Inside a robot's upper arm, a small battery pack keeps the joint encoders' count of turns while the power is off. It needs something to hold it against a flat machined aluminium face as the arm turns it upside down and brakes, at up to about 3 g. The pack weighs 45 g and measures 48 mm along x, 30 mm along y and 15 mm high, with rounded long edges; its two leads leave from the long side at -y, near the top, at x = ±20. From the pack's centre, the face has four M3 threads at x = ±35, y = -10 and y = -1. A ring of joint screws begins 17.5 mm away on the -y side. The space is closed and dry. The pack is changed every few years through a service opening; 100 a year.

The load is tiny, 0.045 x 3 x 9.81 = 1.3 N, so the part only has to enclose the pack and come off easily. A hat of 1 mm galvanised sheet does that. It is laser cut and folded, and needs no paint in a dry space.

The crown's underside stands 16 mm above the face, 1 mm over the top of the pack. Two end legs stand 49 mm apart, 0.5 mm clear of the pack at each end, and turn outward into feet with 3.4 mm holes over the four threads.

Along the long sides, two lips, 29 mm long, reach 8 mm down from the crown and stand 31 mm apart. They stop the pack sliding sideways, and the leads at x = ±20 pass their ends. Over the lips the hat reaches 16.5 mm from the centre, so it clears the joint's screw ring by 1 mm. All bends have a 1 mm inside radius.

A crown level with the pack's top would leave it no room. The bends over the legs would hang 0.13 mm into the pack's top end edges, and folding adds a few tenths either way, so the hat would pinch the pack or let it rattle. The extra 1 mm lifts the bends clear of those edges. A 2 mm strip of soft foam, stuck under the crown and squeezed to 1 mm, takes up the folding error and presses the pack down.

The model, in FreeCAD:

```python
"""Cell cage. A hat of sheet over the encoder cells; its crown lies on XY and its feet point to -z."""

import FreeCAD as App
import Part
from FreeCAD import Vector

CELL_PACK = (50, 30, 15)
FOAM_GAP = 1  # between pack and crown, for a 2 mm strip of soft foam
CLEARANCE = {2.5: 2.9, 3: 3.4, 4: 4.5, 5: 5.5, 6: 6.6, 8: 9, 10: 11, 12: 13.5, 20: 22}


def cut_holes(shape, z, places, d, depth):
    """Plain holes that the laser cuts."""
    holes = [Part.makeCylinder(d / 2, depth, Vector(x, y, z - depth)) for x, y in places]
    return shape.cut(Part.makeCompound(holes))


def round_bends(shape, middles, radius):
    """Round the bend edges that have their middles at the given points."""
    edges = [e for e in shape.Edges if any(e.CenterOfMass.distanceToPoint(m) < 1e-4 for m in middles)]
    return shape.makeFillet(radius, edges)


CAGE_SCREWS = [(side * (CELL_PACK[0] / 2 + 10), y) for side in (-1, 1) for y in (-10, -1)]

t, r, half, wide, high = 1, 1, CELL_PACK[0] / 2 - 1.5, CELL_PACK[1] / 2 - 0.5, CELL_PACK[2] + FOAM_GAP

# Crown, legs and feet
inside, outside = half + r, half + r + t
tip = outside + r + 13
right = [(outside, t), (outside, t - high), (tip, t - high), (tip, -high), (inside, -high), (inside, 0)]
outline = right + [(-x, z) for x, z in reversed(right)]
points = [Vector(x, -wide, z) for x, z in outline]
hat = Part.Face(Part.makePolygon(points + points[:1])).extrude(Vector(0, 2 * wide, 0))
hat = round_bends(hat, [Vector(side * x, 0, z) for side in (1, -1) for x, z in ((outside, t), (inside, -high))], r + t)
hat = round_bends(hat, [Vector(side * x, 0, z) for side in (1, -1) for x, z in ((inside, 0), (outside, t - high))], r)

# Side flanges, joined across the crown
inside, outside = wide + r, wide + r + t
right = [(outside, t), (outside, -r - 7), (inside, -r - 7), (inside, 0)]
outline = right + [(-y, z) for y, z in reversed(right)]
points = [Vector(-wide, y, z) for y, z in outline]
flanges = Part.Face(Part.makePolygon(points + points[:1])).extrude(Vector(2 * wide, 0, 0))
flanges = round_bends(flanges, [Vector(0, side * outside, t) for side in (1, -1)], r + t)
flanges = round_bends(flanges, [Vector(0, side * inside, 0) for side in (1, -1)], r)

part = hat.fuse(flanges).removeSplitter()
part = cut_holes(part, t - high, CAGE_SCREWS, CLEARANCE[3], t)

result = part
Part.show(result)
```
